At the bottom of each packing bore in a high-pressure water pump, a ring has to support the packing's lips and keep them open to the pressure. The bore is 26 mm wide with a 19 mm hole through its floor, an 18 mm ceramic plunger strokes through the middle, and 2.5 mm is left between floor and packing. The packing's V-groove faces the ring and runs from 20 to 24 mm diameter at its mouth and from 21.4 to 22.6 mm at its floor, 1.5 mm deep. Water at up to 190 bar and 63 °C, where the pump's thermal valve opens, surrounds the ring, and 60,000 are needed a year.

Pressure reaches the ring from all sides, so it carries little more than the packing's own squeeze. It must not scratch the ceramic, swell or rust. Moulded acetal does this cheaply at 60,000 a year.

The body is 2.5 mm thick and fills the space under the packing. Its 18.4 mm bore clears the plunger by 0.2 mm a side, and at 25.7 mm outside it drops freely into the bore. A ridge 1.5 mm high, tapering from 2 mm to 0.6 mm wide, fills the V-groove and holds the lips apart.

The moulding gate would leave a rough spot on the rim, just where the ring slides into the bore. I put it on a flat 0.7 mm deep, which stands 0.85 mm clear of the wall.

The part in OpenSCAD (millimetres):

```openscad
// Head ring. Its ridge spreads the packing's lips.

$fn = 96;

HEAD_RING_W = 2.5;
HEAD_RING_R = 12.85;
GATE_FLAT = 0.7;  // the flat keeps the gate's vestige off the seal bore

r = HEAD_RING_R;
top = HEAD_RING_W;

module piece() {
    rotate_extrude()
        polygon([
            [9.2, 0], [r, 0], [r, top], [12, top],
            [11.3, top + 1.5], [10.7, top + 1.5], [10, top], [9.2, top]
        ]);
}

module flat() {
    translate([r, 0, 0])
        cube([2 * GATE_FLAT, 2 * r, 4 * top], center = true);
}

difference() {
    piece();
    flat();
}
```
